Fixed inside a cabinet's steel door, this part guides the runner of the door's stay and stops the door at 110 degrees. From the vertical hinge axis, with the door shut: the door's flat inner face is 11 in front; the stay's arm turns on a pivot 100 inboard and 3 behind, and 190 from the pivot it carries an 8 mm bush that must run parallel to the door, 3 behind the axis. The bush's bare shank spans 30 to 34.2 above the cabinet's underside, between the arm and a 14 mm flange, the door's height may vary by 1 mm either way, and the door's foam seal reaches up to 25.8; a 50 N push on the open door's edge brings 50 x 391/64 = 305 N onto the stop, and 2,000 are made a year for rooms at 40 °C.

The track has to hold a slot 14 mm behind the door's inner face and take the door's stop load at one end of it. An angle does both: a shelf with the slot, and an upright leg 18 high that is spot welded to the door. It is laser cut from 2 mm DC01, folded once and coated with the door.

The bush stands 290 from the hinge axis with the door shut and 130.3 at 110 degrees. The slot runs 3 mm past the shut position, so that the bush can't keep the door from closing, which makes 162.4 between its end centres. It is 8.6 wide, for 0.6 of play.

At the stop, the 4.2 mm of metal beyond the slot bends with 305 x 8.6/8 / (2 x 4.2²/6) = 56 MPa. The shelf is 27 deep, so it lies under the bush's whole flange. It sits midway along the shank, with 1.1 mm free above and below.

The model, in build123d:

```python
"""Stay track. Spot welded to the door. The bush lies at the origin when the door is shut, and at the slot's right end it stops the door."""

from math import sqrt
from build123d import *

CUT = Mode.SUBTRACT
DEPTH = 200
DOOR_SHEET = 2
DOOR_SWING = 110
HINGE_X = 192
HINGE_DEPTH = 187
STAY_X = 92
STAY_DEPTH = 184
STAY = 190
BUSH = 8
TRACK, TRACK_LEGS, TRACK_R, TRACK_END, TRACK_SPARE, TRACK_PLAY = 2, (27, 18), 4, 8.5, 3, 0.6
TRACK_SLOT = DEPTH - DOOR_SHEET - STAY_DEPTH
STAY_SWUNG = Vector(STAY_X - HINGE_X, HINGE_DEPTH - STAY_DEPTH).rotate(Axis.Z, -DOOR_SWING)  # the pivot, as seen from the open door
STAY_OPEN_X = HINGE_X + STAY_SWUNG.X - sqrt(STAY ** 2 - (STAY_SWUNG.Y - HINGE_DEPTH + STAY_DEPTH) ** 2)
STAY_TRAVEL = round(STAY_OPEN_X - (STAY_X - STAY) - TRACK_PLAY / 2, 1)


def folded(points, thickness, radius):
    """Section of a bent strip: one face runs through the points, and the metal lies to its left."""
    face = [Vector(*point) for point in points]
    ways = [(b - a).normalized() for a, b in zip(face, face[1:])]
    lefts = [Vector(-way.Y, way.X) for way in ways]
    back = [p + (a + b) * thickness / (1 + a.dot(b)) for p, a, b in zip(face, lefts[:1] + lefts, lefts + lefts[-1:])]
    outer = [a.cross(b).Z > 0 for a, b in zip(ways, ways[1:])]
    with BuildSketch() as shape:
        with BuildLine():
            FilletPolyline(*face, radius=[radius + thickness * out for out in outer])
            FilletPolyline(*back, radius=[radius + thickness * (not out) for out in outer])
            Line(face[0], back[0])
            Line(face[-1], back[-1])
        make_face()
    return shape.sketch


def across(sketch, plane, width, at=((0, 0),), mode=Mode.ADD):
    """Extrudes a sketch evenly to both sides of an upright plane at each place."""
    solid = extrude(plane * sketch, width / 2, both=True, mode=Mode.PRIVATE)
    with Locations(*at):
        add(solid, mode=mode)


(shelf, back), middle = TRACK_LEGS, ((STAY_TRAVEL - TRACK_SPARE) / 2, 0)
with BuildPart() as track:
    angle = folded([(-TRACK_SLOT, back), (-TRACK_SLOT, 0), (shelf - TRACK_SLOT, 0)], TRACK, TRACK)
    across(angle, Plane.YZ, STAY_TRAVEL + TRACK_SPARE + 2 * TRACK_END, [middle])
    fillet(track.edges().filter_by(Axis.Z).group_by(Axis.Y)[-1], TRACK_R)
    with BuildSketch():
        SlotCenterPoint(middle, (STAY_TRAVEL, 0), BUSH + TRACK_PLAY)
    extrude(amount=TRACK, mode=CUT)

result = track.part
```
